Twenty a year are needed of this pivot pin, on which the rocker of a water-running robot's leg swings up to about 60 degrees, 12 times a second, in water.

All distances start at the rocker's inner face.
- Rocker: printed nylon, with a blind hole 3.2 mm across and 4.5 deep. The pin is fixed in it for good; nothing may show on the rocker's outer face.
- Arm: its two flanged acetal bushes, bore 3.0, lie from 0.1 to 2.8 and from 6.7 to 9.4 toward the hull.
- The rocker must stay on the arm with about 0.1 of end play, yet come off for repair.
- Free room toward the hull: 15.
- Load: 6 N across the pin, acting 4.5 outside the rocker's inner face.

The blind hole rules out a head or a rivet, and thin printed nylon could split round a press fit. So the pin is bonded, and needs only a plain end: the 2.96 journal simply runs on 4.5 mm into the 3.2 hole. This leaves 0.12 all round for adhesive. A 0.3 chamfer helps it in.

With one diameter for journal and seat, the pin is quick to turn from 7075 bar. The 6 N acts about 6 mm from the middle of the nearer bush and bends it to roughly 14 MPa, so light alloy is ample.

The only removable fastening is on the hull side. There a groove, 1.9 across at its bottom, begins 9.4 from the rocker, where the inner bush ends, and takes an E-clip. A 1 mm tail beyond the groove backs the clip, and the whole pin ends 11 from the rocker, inside its room.

The model, in CadQuery:

```python
"""Rocker pin."""

import cadquery as cq

PLAY = 0.04
FLOAT = 0.1
LEAD_IN = 0.3
LEG_OUT = 50.5
LINK_T = 3
PIN_D = 3
PIVOT_FLANGE_T = 0.4
CLIP_GROOVE = 1.9
CLIP_T = 0.5
CLIP_PLAY = 0.05
PIN_TAIL = 1
PIN_SEAT_L = 4.5
CHEEK_T = 2.9
FORK_GAP = LINK_T + 2 * FLOAT
ROCKER_IN = LEG_OUT - FORK_GAP / 2 - CHEEK_T
ARM_IN = 37
ARM_BOSS_OUT = ROCKER_IN - FLOAT - PIVOT_FLANGE_T
JOURNAL = PIN_D - PLAY
ROCKER_JOURNAL = ARM_BOSS_OUT - ARM_IN + 2 * PIVOT_FLANGE_T + FLOAT


def journal_profile(length):
    """From a pin's tip up to z = 0: the groove of its E-clip, and the journal."""
    groove_end = length + CLIP_T + CLIP_PLAY
    tip = groove_end + PIN_TAIL
    return [(JOURNAL - 2 * LEAD_IN, -tip), (JOURNAL, LEAD_IN - tip), (JOURNAL, -groove_end), (CLIP_GROOVE, -groove_end), (CLIP_GROOVE, -length),
            (JOURNAL, -length), (JOURNAL, 0)]


corners = [*journal_profile(ROCKER_JOURNAL)[:-1], (JOURNAL, PIN_SEAT_L - LEAD_IN), (JOURNAL - 2 * LEAD_IN, PIN_SEAT_L)]

shaft = (
    cq.Workplane("XZ")
    .polyline([(0, corners[0][1]), *[(d / 2, z) for d, z in corners], (0, corners[-1][1])])
    .close()
    .revolve(360, (0, 0, 0), (0, 1, 0))
)

result = shaft
```
